We need the big start key on the front of a toy robot. A child thumps it, so allow for 50 N. All depths are measured forward from the face of the circuit board behind it, on the key's own axis.

A rubber dome, 7 mm across and 4.2 mm high, stands on the board. It has a socket for a 2.4 mm pin, 1 mm deep, and makes contact after 0.8 mm; the key must stop at 1.2 mm. The leg shell lies between 4.7 and 6.5 mm, with an 11.9 mm hole. More than 10.5 mm below the axis, a panel stands at 10.6 mm. The cover plate has a round opening, 30.4 mm at its rear face at 13.4 mm and 30.1 mm in front. Its outer face is at 18 mm beside the opening. The ring round the opening is 33.4 mm across at the back. The key must stand proud of the plate and must not come out through it. We build 100,000 a year.

The key is one ABS injection moulding: cap, guide, pin and retaining lugs all draw along the axis.

The cap is 29.6 mm across, about 0.4 mm clear of the opening all round. Its shallow crown peaks at 20.8 mm, some 2 mm proud at the edge. Two lugs, 32.8 mm over their ends, sit behind the plate and overlap it by about 1.2 mm.

A tube of 11 mm outside and 9 mm inside runs through the leg shell's hole and guides the key. It ends 1.2 mm above the board, so it is also the stop. A central 50 N goes straight down it: over 31 mm² that is 1.6 MPa. The 2.4 mm pin stands inside the tube and ends 3.2 mm above the board, in the dome's socket.

The cap is hollow, with 1.3 mm sides and a top 2.4 mm thick at its middle. When pressed, its rim stays 0.4 mm clear of the lower panel. Two rings, 0.4 mm deep, decorate the face.

CAD program (FreeCAD, mm):

```python
"""Start key. Its axis is y, its front faces -y, and z is up. The circuit board's face lies at y = -22, so a depth of 5 mm is y = -27."""

import math
import FreeCAD as App
import Part
from FreeCAD import Vector


def oblong(x0, x1, z0, z1, r, y):
    """A rectangle with rounded corners, square to the y axis."""
    c = r * (1 - math.sqrt(0.5))
    return Part.Wire([
        Part.makeLine(Vector(x0 + r, y, z0), Vector(x1 - r, y, z0)),
        Part.Arc(Vector(x1 - r, y, z0), Vector(x1 - c, y, z0 + c), Vector(x1, y, z0 + r)).toShape(),
        Part.makeLine(Vector(x1, y, z0 + r), Vector(x1, y, z1 - r)),
        Part.Arc(Vector(x1, y, z1 - r), Vector(x1 - c, y, z1 - c), Vector(x1 - r, y, z1)).toShape(),
        Part.makeLine(Vector(x1 - r, y, z1), Vector(x0 + r, y, z1)),
        Part.Arc(Vector(x0 + r, y, z1), Vector(x0 + c, y, z1 - c), Vector(x0, y, z1 - r)).toShape(),
        Part.makeLine(Vector(x0, y, z1 - r), Vector(x0, y, z0 + r)),
        Part.Arc(Vector(x0, y, z0 + r), Vector(x0 + c, y, z0 + c), Vector(x0 + r, y, z0)).toShape(),
    ])


DRAFT, FINE_DRAFT, PIN_DRAFT = 1, 0.8, 0.6
KEY_TRAVEL = 1.2
KEY_FLANGE = 1.2
KEY_WALL = 1.3
DOME_H = 4.2
DOME_SOCKET = 1
PLUNGER_D = 2.4
BUTTON_D = 29.8
BUTTON_Y = -42.8
BUTTON_RINGS = (6.3, 12.3)
BUTTON_SEAT = -35.4
BUTTON_GUIDE = 11
BELT_BOARD_Y = -22


def post(d, y0, y1, draft):
    """A pin or hole along y, d across at y0."""
    length = abs(y1 - y0)
    cone = Part.makeCone(d / 2, d / 2 - length * math.tan(math.radians(draft)), length, Vector(0, y0, 0), Vector(0, y1 - y0, 0))
    # the seam faces z, clear of the lugs
    return cone.rotated(Vector(0, 0, 0), Vector(0, 1, 0), 90)


def plunger(board, top):
    """The pin under a key, from the socket of its dome to the key's crown."""
    end = board - DOME_H + DOME_SOCKET
    return post(PLUNGER_D, end, top, -PIN_DRAFT)


def crown(y, r):
    """All behind a shallow spherical front whose apex lies at y."""
    return Part.makeSphere(r, Vector(0, y + r, 0))


r, back, apex, guide_end = BUTTON_D / 2 - 0.1, BUTTON_SEAT + KEY_FLANGE, BUTTON_Y, BELT_BOARD_Y - KEY_TRAVEL
sweep = 130

button = post(2 * r, back, apex - 1, FINE_DRAFT).common(crown(apex, sweep))
button = button.makeFillet(1.2, [e for e in button.Edges if e.CenterOfMass.y < apex + 2])

# lugs behind the cover plate
less = KEY_FLANGE * math.tan(math.radians(DRAFT))
lugs = Part.makeLoft([
    oblong(-r - 1.6, r + 1.6, -3, 3, 1, back),
    oblong(-r - 1.6 + less, r + 1.6 - less, -3 + less, 3 - less, 1 - less, BUTTON_SEAT),
], True, True)
button = button.fuse(lugs).removeSplitter()

button = button.cut(post(2 * (r - KEY_WALL), back, apex + 2.4, FINE_DRAFT))
guide = post(BUTTON_GUIDE, guide_end, apex + 2.4, -PIN_DRAFT).cut(post(BUTTON_GUIDE - 2, guide_end, apex + 2.4, PIN_DRAFT))
button = button.fuse(guide).removeSplitter()
button = button.fuse(plunger(BELT_BOARD_Y, apex + 2.4)).removeSplitter()

for ring in BUTTON_RINGS:
    y = apex + ring ** 2 / (2 * sweep)
    section = Part.makePolygon([
        Vector(ring - 0.6, y - 0.3, 0),
        Vector(ring, y + 0.4, 0),
        Vector(ring + 0.6, y - 0.3, 0),
        Vector(ring - 0.6, y - 0.3, 0),
    ])
    button = button.cut(Part.Face(section).revolve(Vector(0, 0, 0), Vector(0, 1, 0), 360))

result = button.removeSplitter()
Part.show(result)
```
